In a coaxial helicopter's gearbox one bevel pinion drives two facing wheels. This is the lower one, which turns the upper rotor's shaft at 814 rpm. Distances run down the mast from the point where the axes cross, at 90 degrees.

- Pinion: 14 teeth, module 5, 20 degrees, profile shift +0.35. The wheel has 43 teeth.
- Shaft: 45 mm, with three round-ended 10 x 6 mm keys, 120 degrees apart, from 20 to 65 mm. They stand 3.5 mm out of the shaft.
- The wheel is clamped between a 50 mm shaft shoulder at 18 mm and a bearing's inner ring at 66 mm. It may touch only that ring, up to 55 mm diameter.
- Room: a 228 mm bore down to 53 mm; a 68 mm bore from 56 to 66 mm. A 12 mm speed pickup, 36 mm down, reaches in to 111 mm from the mast's axis.
- Torque: 340 N m at peak.
- Oil-jet lubrication; mass matters. 24 a year.

At 340 N m the teeth carry 340 / 0.093 m = 3.7 kN at their mean radius, on every turn. That calls for hard flanks on a tough core, so the wheel is 16MnCr5: turned, its gaps ball-milled, keyways broached, then case-hardened and ground. Ball-milling needs no special bevel cutter, which suits 24 a year.

The face is 30 mm wide, and a shift of -0.35 matches the pinion's. The tips reach 217 mm, which leaves 5.5 mm to the case and 2.5 mm to the speed pickup.

To save mass, the front is recessed between hub and teeth down to an 8 mm web with six 22 mm holes. The hub is 67 mm across and fills the 48 mm between shoulder and bearing. Three keyways share the torque at about 40 MPa on their walls.

The last 6 mm of the hub steps down to 55 mm to meet only the bearing's inner ring. The keyways leave under 1 mm of wall there, so that step should carry clamping force and no torque. The keys' straight sides end at 60 mm, where the step starts, so they don't press on it. Carburised from both sides, so thin a wall would harden right through and could crack: the step is masked inside and out with stop-off paste before case-hardening.

CAD program (CadQuery, mm):

```python
"""Inner shaft wheel."""

import math
import cadquery as cq

SEAT_D = 45
FIT = 0.04
KEYS = {"mast": (10, 6, 2.5, (60, 180, 300))}
KEY_PLAY = 0.2
BEVEL_MODULE, BEVEL_TEETH, BEVEL_FACE, BEVEL_SHIFT = 5, {"pinion": 14, "wheel": 43}, 30, -0.35
PRESSURE_ANGLE = 20
BACKLASH = 0.12
ROOT_ROUNDING = 0.35  # in modules
WHEEL_HUB, WHEEL_FLOOR, WHEEL_BACK, WHEEL_HUB_WALL = (18, 66), 40, 48, 11  # from the apex
WHEEL_HOLES = (61, 22)
EDGE = 0.5


def polar(r, angle):
    return cq.Vector(r * math.cos(angle), r * math.sin(angle), 0)


def involute(teeth, module, r, thickness):
    """Half the angle that a tooth takes at radius r, if it is this thick on the pitch circle."""
    pitch_r, pressure = teeth * module / 2, math.radians(PRESSURE_ANGLE)
    angle = math.acos(min(pitch_r * math.cos(pressure) / r, 1))
    return thickness / 2 / pitch_r + math.tan(pressure) - pressure - math.tan(angle) + angle


def tooth_gap(teeth, module, rounding, shift=0):
    """The gap between two teeth, centred on +x and open past their tips."""
    pitch_r, corner = teeth * module / 2, rounding * module
    root, tip = pitch_r - (1.25 - shift) * module, pitch_r + (1.15 + shift) * module
    thickness = module * (math.pi / 2 + 2 * shift * math.tan(math.radians(PRESSURE_ANGLE))) - BACKLASH
    low = root + corner * 0.8
    radii = [low + (tip - low) * k / 6 for k in range(7)]
    side = [polar(r, math.pi / teeth - involute(teeth, module, r, thickness)) for r in radii]
    flank = cq.Edge.makeSpline(side)
    way = flank.tangentAt(0)
    radius = (side[0].x - root) / (1 - way.y)
    foot = cq.Vector(root, side[0].y - radius * way.x, 0)
    clear = side[-1] + cq.Vector(module / 2, 0, 0)
    half = [cq.Edge.makeTangentArc(side[0], way * -1, foot), flank, cq.Edge.makeLine(side[-1], clear)]
    ends = [cq.Edge.makeLine(p, cq.Vector(p.x, -p.y, 0)) for p in (foot, clear)]
    return cq.Wire.assembleEdges([*half, *(e.mirror("XZ") for e in half), *ends])


CONE_LENGTH = BEVEL_MODULE / 2 * math.hypot(*BEVEL_TEETH.values())
TOE = 1 - BEVEL_FACE / CONE_LENGTH
CONE_ANGLE = math.asin(BEVEL_MODULE * BEVEL_TEETH["wheel"] / 2 / CONE_LENGTH)
SIN, COS = math.sin(CONE_ANGLE), math.cos(CONE_ANGLE)


def back_cone(height, scale=1):
    """(radius, z from the apex) at this height over the pitch cone, at the heel or scaled toward the toe."""
    return (scale * (CONE_LENGTH * SIN + height * COS), scale * (CONE_LENGTH * COS - height * SIN))


# The turned blank, with its square outer corners chamfered
tip_height = (1 + BEVEL_SHIFT) * BEVEL_MODULE
tip_r, tip_z = back_cone(tip_height)
rim_r = back_cone(tip_height, TOE)[0] + FIT / 2
bore_r = (SEAT_D + FIT) / 2
hub_r = SEAT_D / 2 + WHEEL_HUB_WALL
end_r = SEAT_D / 2 + 5
bottom, top = WHEEL_HUB
shoulder = top - 6

wheel = (
    cq.Workplane("XZ")
    .polyline([
        (bore_r + EDGE, bottom),
        (hub_r - EDGE, bottom),
        (hub_r, bottom + EDGE),
        (hub_r, WHEEL_FLOOR),
        (rim_r, WHEEL_FLOOR),
        (rim_r, rim_r * tip_z / tip_r),
        back_cone(tip_height, 1 - EDGE / math.hypot(tip_r, tip_z)),
        back_cone(tip_height - EDGE),
        back_cone((CONE_LENGTH * COS - WHEEL_BACK) / SIN),
        (hub_r, WHEEL_BACK),
        (hub_r, shoulder - EDGE),
        (hub_r - EDGE, shoulder),
        (end_r, shoulder),
        (end_r, top - EDGE),
        (end_r - EDGE, top),
        (bore_r + EDGE, top),
        (bore_r, top - EDGE),
        (bore_r, bottom + EDGE),
    ])
    .close()
    .revolve(360, (0, 0, 0), (0, 1, 0))
)

# Bevel teeth: the gap is drawn on the plane that touches the back cone at +x, and runs to the apex
bevel_plane = cq.Plane(origin=(0, 0, CONE_LENGTH / COS), xDir=(COS, 0, -SIN), normal=(SIN, 0, COS))
bevel_gap = tooth_gap(BEVEL_TEETH["wheel"] / COS, BEVEL_MODULE, ROOT_ROUNDING, BEVEL_SHIFT).moved(cq.Location(bevel_plane))
gap = cq.Solid.makeLoft([bevel_gap.scale(f) for f in (TOE - 0.04, 1.03)], True)
gaps = cq.Workplane("XY").polarArray(0, 0, 360, BEVEL_TEETH["wheel"]).eachpoint(lambda loc: gap.moved(loc))
wheel = wheel.cut(gaps)

# Holes in the web
holes = (
    cq.Workplane("XY", origin=(0, 0, WHEEL_FLOOR))
    .polarArray(WHEEL_HOLES[0], 30, 360, 6)
    .circle(WHEEL_HOLES[1] / 2)
    .extrude(WHEEL_BACK - WHEEL_FLOOR)
)
wheel = wheel.cut(holes)

# Keyways in the bore
width, high, depth, angles = KEYS["mast"]
key_top = SEAT_D / 2 - depth + high + KEY_PLAY
keyways = (
    cq.Workplane("XY", origin=(0, 0, bottom))
    .polarArray(key_top * 0.75, angles[0], 360, len(angles))
    .rect(key_top / 2, width)
    .extrude(top - bottom)
)
wheel = wheel.cut(keyways)

result = wheel
```
